A travelling robot's track stands on two steel legs. Each leg needs bracing to its foot plate, in line with the track, on both sides.

- The leg is a 200 × 150 mm tube with 4 mm walls. The brace stands on the middle of a 150 mm face.
- The foot plate is 15 mm thick and runs 120 mm out from that face, at 90° to it.
- A weld runs round the leg's foot, in the corner between the two.
- On the brace's centre line, 80 mm from the leg's face, the plate has a 6.6 mm tooling hole. It must end up closed.
- When the carriage hits its end buffers, the foot sees 1.7 kN m in the brace's plane, shared by two braces about 320 mm apart.
- Indoors, beside a walkway.
- 400 a year.

The part only has to carry load between two flat faces at a right angle, so it is a flat triangle of 8 mm S235, laser-cut and welded on edge. Nothing needs machining.

It reaches 105 mm along the plate, which stops it 15 mm short of the edge and leaves room for the weld to run round its end. It stands 120 mm up the leg. The inner corner is snipped by 10 mm to clear the weld round the leg's foot. Both tips end in 10 mm flats, because a sharp point would burn away in welding.

At 8 mm it covers the 6.6 mm hole with 0.7 mm to spare on each side.

The load is 1.7 kN m / 0.32 m = 5.3 kN on each brace, or 7.0 kN along its slope. Across the narrowest section, about 78 × 8 mm, that is about 11 MPa. Tumbling takes the sharp edges off before welding, and the part is painted with the leg.

CAD program (build123d, mm):

```python
"""Foot gusset."""

import math
from build123d import *

PITCH = {3: 0.5, 4: 0.7, 5: 0.8, 6: 1, 8: 1.25, 10: 1.5, 12: 1.75, 16: 2, 20: 2.5}
CORE = {3: 2.5, 4: 3.3, 5: 4.2, 6: 5, 8: 6.8, 10: 8.5, 12: 10.2, 16: 14, 20: 17.5}
DRILL_POINT = 140


def core_of(holes):
    """The drill that goes first, and how deep its full diameter runs."""
    if holes.tap:
        return CORE[holes.tap], holes.depth + 3 * PITCH[holes.tap] * holes.blind
    return holes.d - 0.2 * holes.ream, holes.depth + 1.5 * (holes.ream and holes.blind)


def point_of(d, angle=DRILL_POINT):
    return d / 2 / math.tan(math.radians(angle / 2))


def outline(points):
    """A face from corners (u, v) or (u, v, radius)."""
    with BuildSketch() as sketch:
        with BuildLine():
            Polyline(*[p[:2] for p in points], close=True)
        make_face()
        for u, v, radius in [p for p in points if len(p) > 2]:
            fillet(sketch.vertices().sort_by_distance((u, v, 0))[0], radius)
    face = sketch.face()
    return face if face.normal_at().Z > 0 else -face


def spun(points):
    """The solid of a half section (r, z) or (r, z, radius) about z."""
    return Solid.revolve(Plane.XZ * outline(points), 360, Axis.Z)


def raised(face, z0, z1, mode=Mode.ADD, taper=0):
    """Extrudes an outline (x, y) from z0 to z1."""
    extrude(Pos(0, 0, z0) * face, z1 - z0, taper=taper, mode=mode)


def drill(*patterns):
    for holes in patterns:
        r, (core, deep) = holes.d / 2, core_of(holes)
        mouth = [(r, 0)]
        if holes.bore:
            mouth = [(holes.bore[0] / 2, 0), (holes.bore[0] / 2, -holes.bore[1]), (r, -holes.bore[1])]
        if holes.sink:
            mouth = [(holes.sink / 2, 0), (r, r - holes.sink / 2)]
        step = [(core / 2, -holes.depth), (core / 2, -deep)] if deep > holes.depth else []
        tip = -deep - point_of(core, holes.point) * holes.blind
        with Locations(*holes.at):
            add(spun([(0, 0), *mouth, (r, -holes.depth), *step, (0, tip)]), mode=Mode.SUBTRACT)


FOOT_GUSSET = (105, 120)
GUSSET_T = 8


def plate(face, thickness, *holes):
    """A flat blank that lies on z = 0."""
    with BuildPart() as piece:
        raised(face, 0, thickness)
        drill(*holes)
    return piece.part


def gusset(reach, height):
    """Its inner corner is snipped to clear the leg's weld."""
    return plate(outline([(10, 0), (reach, 0), (reach, 10), (10, height), (0, height), (0, 10)]), GUSSET_T)


result = gusset(*FOOT_GUSSET)
```
